- Closes the gear end of a conveyor drum motor and carries the turning shell on a fixed shaft. 4,000 a year.
- Positions run inward from the shell's end face.
- Shell: 81 mm outside, seat 77.6 H7, 11 mm deep.
- Ball bearing 17 × 40 × 12 from 12 to 24 mm. Its outer ring turns with the housing, and it must locate the drum both ways.
- Geared rim: flange face at 10 mm, register bore 57 mm, six M3 × 10 screws on a 69 mm circle through a 4 mm flange.
- Lip seal 32 mm outside, from 3 to 10 mm. Labyrinth ring 35 mm outside, from -3.5 to 2.5 mm. Both are pressed in from outside.
- A fixed bracket stands at -6 mm, and a pinion turns from 32 mm on.
- Loads at the start: up to 1,800 N radial, and 21 Nm from rim to shell.
- Oil inside, cleaning jets outside.

Jets and cleaning foam call for stainless steel, here 304, passivated. Every seat has to be turned anyway, so I turn the piece from bar and need no casting tool.

The 77.67 mm spigot is 0.07 mm over the shell's seat, for a press fit with adhesive. Spigot, rim register and bearing seat are cut in one chucking, so they run true to each other.

The bearing's outer ring turns under a steady load, so its seat is tight at 39.98 mm. A shoulder at 12 mm and a circlip groove at 24 mm hold the ring both ways. The groove is 42.5 mm across in a 48 mm boss, which leaves 2.75 mm of wall. The boss ends at 30 mm, 2 mm short of the pinion.

From outside, the bore steps down from 35 to 32 to 29 mm, so ring and seal each press up to a stop. The six M3 holes are blind, with 2.8 mm of steel left under them, so no oil can follow the threads.

The part in FreeCAD (millimetres):

```python
"""Front housing."""

import math

import FreeCAD as App
import Part
from FreeCAD import Vector

SHELL_D = 81
SEAT_D = 77.6
SEAT_L = 10
SEAT_GRIP = 0.07  # pressed home with sealing adhesive
HUB_Z, HUB_D, HUB_FOOT_D = -3.5, 42, 44
DISH_Z, DISH_D = -1.3, 75
LIP_Z, LIP_D, LIP_R = -2, 77, 1.5
MAIN_BEARING, MAIN_Z, BOSS_D, ABUTMENT_D = (17, 40, 12), 12, 48, 35  # ISO 15 6203
MAIN_SEAT = MAIN_BEARING[1] - 0.02
HOUSING_CLIP_GROOVE = (42.5, 1.85)
FRONT_COLLAR = MAIN_Z + MAIN_BEARING[2]
FRONT_BOSS_Z = FRONT_COLLAR + 6
RING_SEAT = 35
RING_Z = 2.5
SEAL_BORE = 32
SEAL_W = 7
SEAL_Z = 3
SEAL_STOP_D = 29
RIM_CIRCLE = 69
RIM_SCREWS = 6
RIM_TAP_L = 7
REGISTER_D, REGISTER_H, REGISTER_PLAY = 57, 3, 0.04


def section(points):
    """Half section of a round piece from (diameter, z) or (diameter, z, corner radius)."""
    corners = [Vector(d / 2, 0, z) for d, z, *_ in points]
    edges = []
    start = corners[0]
    for i in range(1, len(points)):
        corner, radius = corners[i], points[i][2:]
        if radius:
            r = radius[0]
            back = (corners[i - 1] - corner).normalize()
            ahead = (corners[(i + 1) % len(corners)] - corner).normalize()
            half_angle = back.getAngle(ahead) / 2
            inward = (back + ahead).normalize()
            reach = r / math.tan(half_angle)
            first = corner + back * reach
            middle = corner + inward * (r / math.sin(half_angle) - r)
            last = corner + ahead * reach
            edges.append(Part.LineSegment(start, first).toShape())
            edges.append(Part.Arc(first, middle, last).toShape())
            start = last
        else:
            edges.append(Part.LineSegment(start, corner).toShape())
            start = corner
    edges.append(Part.LineSegment(start, corners[0]).toShape())
    return Part.Face(Part.Wire(edges))


def turned(points):
    return section(points).revolve(Vector(0, 0, 0), Vector(0, 0, 1), 360)


HOUSING_FACE = [(HUB_D, HUB_Z), (HUB_FOOT_D, DISH_Z, 0.4), (DISH_D, DISH_Z), (LIP_D, LIP_Z)]
SEAL_SEATS = [(RING_SEAT + 0.4, HUB_Z), (RING_SEAT, HUB_Z + 0.5), (RING_SEAT, RING_Z), (SEAL_BORE + 0.8, RING_Z), (SEAL_BORE, RING_Z + 1.2),
              (SEAL_BORE, SEAL_Z + SEAL_W), (SEAL_STOP_D, SEAL_Z + SEAL_W)]


def housing_back(boss, register):
    """Spigot and bearing boss of an end housing; the front one has a register for the geared rim."""
    spigot, pilot, top = SEAT_D + SEAT_GRIP, REGISTER_D - REGISTER_PLAY, SEAT_L + REGISTER_H
    step = [(pilot, SEAT_L), (pilot, top - 0.5), (pilot - 1, top), (BOSS_D, top, 1)] if register else [(BOSS_D, SEAT_L, 1)]
    return [(SHELL_D, 0), (spigot, 0), (spigot, SEAT_L - 1), (spigot - 0.8, SEAT_L), *step, (BOSS_D, boss - 0.5), (BOSS_D - 1, boss)]


def bearing_seat(boss, shoulder):
    """The bore of an end housing from inside; its shoulder is relieved, and touches the outer ring only."""
    return [(MAIN_SEAT + 1, boss), (MAIN_SEAT, boss - 1), (MAIN_SEAT, shoulder), (ABUTMENT_D, shoulder), (ABUTMENT_D - 1, shoulder - 0.5), (SEAL_STOP_D, shoulder - 0.5)]


def housing_blank(boss, shoulder, register):
    return turned([*HOUSING_FACE, (SHELL_D, LIP_Z, LIP_R), *housing_back(boss, register), *bearing_seat(boss, shoulder), *SEAL_SEATS[::-1]])


housing = housing_blank(FRONT_BOSS_Z, MAIN_Z, True)
housing = housing.cut(Part.makeCylinder(HOUSING_CLIP_GROOVE[0] / 2, HOUSING_CLIP_GROOVE[1], Vector(0, 0, FRONT_COLLAR)))
for i in range(RIM_SCREWS):
    angle = 2 * math.pi * i / RIM_SCREWS
    x, y = RIM_CIRCLE / 2 * math.cos(angle), RIM_CIRCLE / 2 * math.sin(angle)
    housing = housing.cut(Part.makeCylinder(3 / 2, RIM_TAP_L, Vector(x, y, SEAT_L - RIM_TAP_L)))  # M3
    housing = housing.cut(Part.makeCylinder(2.5 / 2, RIM_TAP_L + 1.5, Vector(x, y, SEAT_L - RIM_TAP_L - 1.5)))

result = housing.removeSplitter()
Part.show(result)
```
